- Job: seal the joint between a suction duct and the fan that stands on it, in a window cleaning robot.
- Datum: the fan's axis, on the duct's roof. The roof is flat, 46 mm wide, and has a 26 mm inlet on the axis, with a 0.3 mm chamfer round its mouth.
- The fan's flat underside lies 1.4 mm above the roof. Screw bosses outside the joint set that gap, so the seal carries no load.
- The fan's inlet spigot, up to 25.6 mm across, passes through the joint.
- Suction inside is about 3 kPa; outside is room air. A leak here costs grip on the glass.
- The air is damp, at 5 to 40 °C.
- It is laid in by hand.
- 30,000 a year.

The gap is fixed by the bosses, so the seal only has to fill it and stay springy. A flat ring of closed-cell foam does that and takes up no water. It is 2 mm thick and is squeezed by 0.6 mm, or 30%, which takes up small errors in both mouldings without lifting the fan.

The bore is 26 mm, the same as the inlet, so the spigot passes and centres the ring. The outside is 40 mm across. That makes the ring 7 mm wide, of which 6.7 mm seal on the roof outside the inlet's chamfer, and still leaves 3 mm to the edge of the 46 mm roof.

Both outlines are plain circles, so the ring is cut from sheet with a steel-rule die. It has no right or wrong side when it is laid in.

CAD program (CadQuery, mm):

```python
"""Fan gasket."""

import cadquery as cq

FAN_GASKET_D = 40
FOAM = 2
INLET_D = 26

gasket = (
    cq.Workplane("XY")
    .circle(FAN_GASKET_D / 2)
    .circle(INLET_D / 2)
    .extrude(FOAM)
)

result = gasket
```
